- Decorative outer cover of a mower's drive wheel; keeps grass out of the hub.
- Datum: outer face of the wheel's web, on the axis; z outward, mm.
- It sits in a recess 155.6 across, which narrows to 155 from z10 to its edge at z13.
- Five screws of 2.9 come through the web from behind, at radius 46, evenly spaced, and reach z6.5.
- The hub boss, 26 across, rises to z9.5. The wheel's centre screw, head 10.5 across, stands in its middle and must stay reachable with the cover on.
- A cap closes that access: spigot 23.8, flange 30, with snap fingers that grip an edge 3 thick, its outer face at z17.
- No drive load; it scrapes along edging and walls, in sun and wet.
- 200,000 a year.

Sunlight and scrapes, but no real load: a 2 mm ASA moulding, parted flat at its foot.

It is 153 mm across, which leaves about 1.3 mm round it in the recess, and stands on the web. Five fields are sunk between five spokes about 19 mm wide. Their sloped sides stiffen the thin face, and their floors still clear the web by 4 mm. Six fine grooves run along each spoke.

The screw bosses, 6.5 mm thick with a 2.3 mm core hole, stand under the spokes at radius 46, where the face is highest and the hole can be 12 mm deep. The screws come from behind, so none shows.

The centre has a 24 mm hole, wide enough for the wheel screw and its key. Round it the wall is thickened to 3 mm, up to z17, to give the cap its seat and its snap edge.

The part in CadQuery (millimetres):

```python
"""Wheel cover. Here z = 0 is the wheel's middle plane; the web's outer face, from which the brief counts, lies at z = 11."""

from math import asin, cos, degrees, radians, sin, tan
import cadquery as cq

FINE_DRAFT = 0.6
SMALL_BOSS = 6.5
SMALL_PILOT = 2.3
WHEEL_W = 48
COVER_R, SPOKES, SPOKE_W, COVER_SCREW_R = 76.5, 5, 21, 46
WEB_Z = (7, 11)


def polar(r, angle):
    return r * cos(radians(angle)), r * sin(radians(angle))


def lean(height, draft=FINE_DRAFT):
    return abs(height) * tan(radians(draft))


def turned(profile):
    """A profile of (radius, z) revolved about z."""
    return cq.Workplane("XZ").polyline(profile).close().revolve(360, (0, 0, 0), (0, 1, 0))


def about_z(body, angle):
    return body.rotate((0, 0, 0), (0, 0, 1), angle)


def cover_form(depth=0.0):
    """The wheel cover's face with its five sunk fields, or what lies so deep under it."""
    foot, rim = WEB_Z[1], WHEEL_W / 2
    form = turned([(0, foot - depth), (COVER_R - depth, foot - depth), (COVER_R - 0.4 - depth, rim + 0.5 - depth), (COVER_R - 5, rim + 0.5 - depth), (0, rim + 3.5 - depth)])

    # Each field is a sector whose straight sides run parallel to the spokes
    half_spoke = SPOKE_W / 2 - 2 - depth
    field_r = COVER_R - 5.5 + depth
    apex = (half_spoke / sin(radians(180 / SPOKES)), 0)
    corner = 180 / SPOKES - degrees(asin(half_spoke / field_r))
    outline = (
        cq.Sketch()
        .segment(apex, polar(field_r, -corner))
        .arc(polar(field_r, -corner), (field_r, 0), polar(field_r, corner))
        .close()
        .assemble()
        .vertices()
        .fillet(6.5 + depth)
    )
    field = cq.Workplane("XY", origin=(0, 0, rim + 4)).placeSketch(outline).extrude(-11 - depth, taper=22)
    for k in range(SPOKES):
        form = form.cut(about_z(field, (k + 0.5) * 360 / SPOKES))
    return form


def make_wheel_cover():
    foot, rim = WEB_Z[1], WHEEL_W / 2
    cover = cover_form().cut(cover_form(2))

    # Six fine grooves along each spoke
    grooves = (
        cq.Workplane("XY", origin=(0, 0, rim - 1))
        .pushPoints([(26, y) for y in (-7, -4.2, -1.4, 1.4, 4.2, 7)])
        .box(COVER_R - 2 - 26, 1, 6, centered=(False, True, False))
        .cut(turned([(0, foot), (COVER_R, foot), (COVER_R, rim), (COVER_R - 5, rim), (0, rim + 3)]))
    )
    for k in range(SPOKES):
        cover = cover.cut(about_z(grooves, k * 360 / SPOKES))

    # Hub ring and its bore
    cover = cover.union(turned([(0, rim + 1), (18.5, rim + 1), (17.5, rim + 4), (0, rim + 4)]))
    cover = cover.cut(cq.Workplane("XY", origin=(0, 0, rim - 3)).circle(24 / 2).extrude(8))

    # Screw bosses, which widen by their draft toward the face, and their pilot holes
    height = rim + 0.5 - foot
    boss = cq.Solid.makeCone(SMALL_BOSS / 2, SMALL_BOSS / 2 + lean(height), height)
    bosses = cq.Workplane("XY", origin=(0, 0, foot)).polarArray(COVER_SCREW_R, 0, 360, SPOKES).eachpoint(boss)
    pilots = (
        cq.Workplane("XY", origin=(0, 0, foot - 1))
        .polarArray(COVER_SCREW_R, 0, 360, SPOKES)
        .circle(SMALL_PILOT / 2)
        .extrude(rim - foot)
    )
    return cover.union(bosses).cut(pilots)


result = make_wheel_cover()
```
